- Datum: x centre line, y backwards, z from the bench, all in mm.
- The tray lies under the drawer of a thermal cycler. It catches condensate and up to 4.8 ml of spilt sample before they reach the main board below (x ±62, y −36 to 81).
- It is also the floor of the cooling channel. Fins at x ±35, y −38 to 28, tips at z 48.4, stand above it and slide 57 forward. Air should stay between them.
- Supports: two M3 posts, tops at z 43.6, at (−55, −31) and (44, −31); at the back, the sill of an air duct, z 43.5, starting at y 29, in an opening 68.5 wide.
- A motor with its terminals hangs down to z 43.5 at x 53 to 63, y −30 to −18.
- Chassis walls stand at x ±66, with cables running down them.
- Warm, damp air; 70% ethanol may drip in.
- 1,500 a year.

The tray has two jobs: keep liquid off the board and keep air between the fins. It is moulded in flame-rated PC-ABS, since it sits over live electronics and 1,500 a year repay a mould.

The floor is 1.8 mm thick and the rim stands 4 mm high overall. That puts the rim 0.8 mm and the floor 3 mm below the fin tips, so the fins slide over freely and little air slips underneath. A full spill of 4.8 ml over about 75 cm² is 0.6 mm deep, against 2.2 mm of rim. A 6 mm gap in the front rim, at y −39, lets it drain 3 mm ahead of the board. On a flat underside, drops could cling to that edge and creep the 3 mm back to the board, so a lip hangs under the gap, flush with the front: 10 mm wide, 1 mm thick and 2 mm down. Its back is still 2 mm ahead of the board.

The two 3.6 mm screw holes go through the floor right over the board, where a spill can seep past bare screws and down the posts. So each M3 × 6 screw has a sealing washer under its head, 7 mm across and 1 mm thick, faced with EPDM rubber, which withstands ethanol. The left one clears the rim by 0.6 mm, and 3.2 mm of each screw is left for the thread in its post.

A tongue 63 mm wide reaches 5.6 mm into the duct and rests over its sill, so the back needs no screws. The right front corner is cut away to x 50.5 to pass the motor; the board has no roof there. Nor has it one behind y 28.6 on either side of the duct, where only a rib on the drawer, 2 mm high and at y 25 to 28 when shut, holds spills back. At x ±61 the sides leave 5 mm for cables, and 1 mm of the board bare along each edge. In all these places the tray misses its first job. The motor and the cables need the openings, so the board must have a conformal coating there that withstands ethanol, such as polyurethane. Plug contacts can't be coated and stay a weak spot.

The model, in FreeCAD:

```python
"""Drip tray. x and y as in the brief; z = 0 is the tray's underside, 43.6 above the bench."""

import math

import FreeCAD as App
import Part
from FreeCAD import Vector

SHEET = 1.5
REAR_Y = 83.8
TRAY_POSTS = [(-55, -31), (44, -31)]
DUCT = (75, 66, 4)
DUCT_L = 53.3
DUCT_WALL = 1.8
TRAY_H = 4
TRAY_X = 61
TRAY_FRONT = -39
TRAY_NOTCH = (50.5, 2)
ROOT_R = 0.001  # the tongue's roots are sharp at the bottom and open into slim cones


def tray_outline():
    """Corners of the tray, counterclockwise, each with its radius."""
    back, (notch_x, notch_y), tongue = REAR_Y - SHEET - DUCT_L - 0.4, TRAY_NOTCH, DUCT[0] / 2 - 6
    return [
        (Vector(-TRAY_X, TRAY_FRONT, 0), 2.5),
        (Vector(notch_x, TRAY_FRONT, 0), 2.5),
        (Vector(notch_x, notch_y, 0), 2.5),
        (Vector(TRAY_X, notch_y, 0), 2.5),
        (Vector(TRAY_X, back, 0), 2.5),
        (Vector(tongue, back, 0), ROOT_R),
        (Vector(tongue, back + 6, 0), 2.5),
        (Vector(-tongue, back + 6, 0), 2.5),
        (Vector(-tongue, back, 0), ROOT_R),
        (Vector(-TRAY_X, back, 0), 2.5),
    ]


def directions(corners, i):
    """Unit vectors of the sides that run into and out of a square corner."""
    point = corners[i][0]
    into = (point - corners[i - 1][0]).normalize()
    out = (corners[(i + 1) % len(corners)][0] - point).normalize()
    return into, out


def inset(corners, distance):
    """Move all sides inwards; round corners keep their centres, sharp ones stay sharp."""
    moved = []
    for i, (point, radius) in enumerate(corners):
        into, out = directions(corners, i)
        turn = into.cross(out).z  # 1 at an outer corner, -1 at an inner one
        new_radius = radius - turn * distance if radius else 0
        moved.append((point + (out - into) * (turn * distance), new_radius))
    return moved


def make_wire(corners, z):
    up = Vector(0, 0, z)
    arcs = []
    for i, (point, radius) in enumerate(corners):
        into, out = directions(corners, i)
        start = point - into * radius
        end = point + out * radius
        middle = point + (out - into) * (radius * (1 - math.sqrt(0.5)))
        arcs.append((start + up, middle + up, end + up, radius))
    edges = []
    for i, (start, middle, end, radius) in enumerate(arcs):
        if radius:
            edges.append(Part.Arc(start, middle, end).toShape())
        edges.append(Part.LineSegment(end, arcs[(i + 1) % len(arcs)][0]).toShape())
    return Part.Wire(edges)


def tapered(corners, z, height, taper):
    """Solid from the profile at z, narrowing towards z + height."""
    narrow = inset(corners, abs(height) * math.tan(math.radians(taper)))
    return Part.makeLoft([make_wire(corners, z), make_wire(narrow, z + height)], True, True)


def tray_room():
    corners = inset(tray_outline(), DUCT_WALL)
    front = TRAY_FRONT + DUCT_WALL
    # drains ahead of the main board
    drain = [
        (Vector(-45 - 3, front, 0), 0),
        (Vector(-45 - 3, TRAY_FRONT - 4, 0), 0),
        (Vector(-45 + 3, TRAY_FRONT - 4, 0), 0),
        (Vector(-45 + 3, front, 0), 0),
    ]
    return tapered(corners[:1] + drain + corners[1:], TRAY_H, DUCT_WALL - TRAY_H, 3)


def drip_lip():
    """Lip under the drain, from which drops fall ahead of the main board."""
    corners = [
        (Vector(-45 - 5, TRAY_FRONT, 0), 0),
        (Vector(-45 + 5, TRAY_FRONT, 0), 0),
        (Vector(-45 + 5, TRAY_FRONT + 1, 0), 0),
        (Vector(-45 - 5, TRAY_FRONT + 1, 0), 0),
    ]
    return tapered(corners, 0, -2, 1)


tray = tapered(tray_outline(), 0, TRAY_H, 1)
tray = tray.cut(tray_room())
tray = tray.fuse(drip_lip())
for x, y in TRAY_POSTS:  # sealed by a washer under each screw's head
    tray = tray.cut(Part.makeCylinder(1.8, TRAY_H + 2, Vector(x, y, -1)))

result = tray
Part.show(result)
```
